A robot's 9.2 kg battery pack slides into its bay and is locked by a bar that turns a quarter turn across the pack's rear face. We want a soft piece between the two, so that the pack doesn't rattle as the robot walks.

Measured from the bar's turning axis:

- The bar's face toward the pack is round there, 68 in diameter, and lies 2 mm from the pack.
- A hard boss, 34 in diameter, stands 1.7 mm out of that face. It is the final stop, so leave it free.
- Four M3 screw tips may reach the face on a 44 circle.
- A finger grip is sunk into the pack from 36 above the axis.

The piece stays on the bar and slides over the pack at each change, several times a day. 150 a year, dry and indoors.

The pad has to fill a 2 mm gap and stay springy, while the boss beside it takes any hard push. A ring does that: it presses evenly round the axis and keeps its place on the pack as the bar turns.

I cut it by laser from 3 mm foam sheet, which needs no tool. In the gap it is squeezed by a third, and that takes up the pack's play.

The bore is 52 mm, so the ring clears both the boss and the screw tips, whose outer edge is at 47. The outside is 66 mm. It stays 1 mm inside the bar's edge, where it can't be peeled off, and 3 mm below the pack's finger grip. It is glued to the bar, since a loose ring would drop out at the first battery change.

The model, in FreeCAD:

```python
"""Pack pad."""

import FreeCAD as App
import Part
from FreeCAD import Vector

PACK_PAD = 3
bore_d = 52
d = 66

pad = Part.makeCylinder(d / 2, PACK_PAD)
bore = Part.makeCylinder(bore_d / 2, PACK_PAD)

result = pad.cut(bore)
Part.show(result)
```
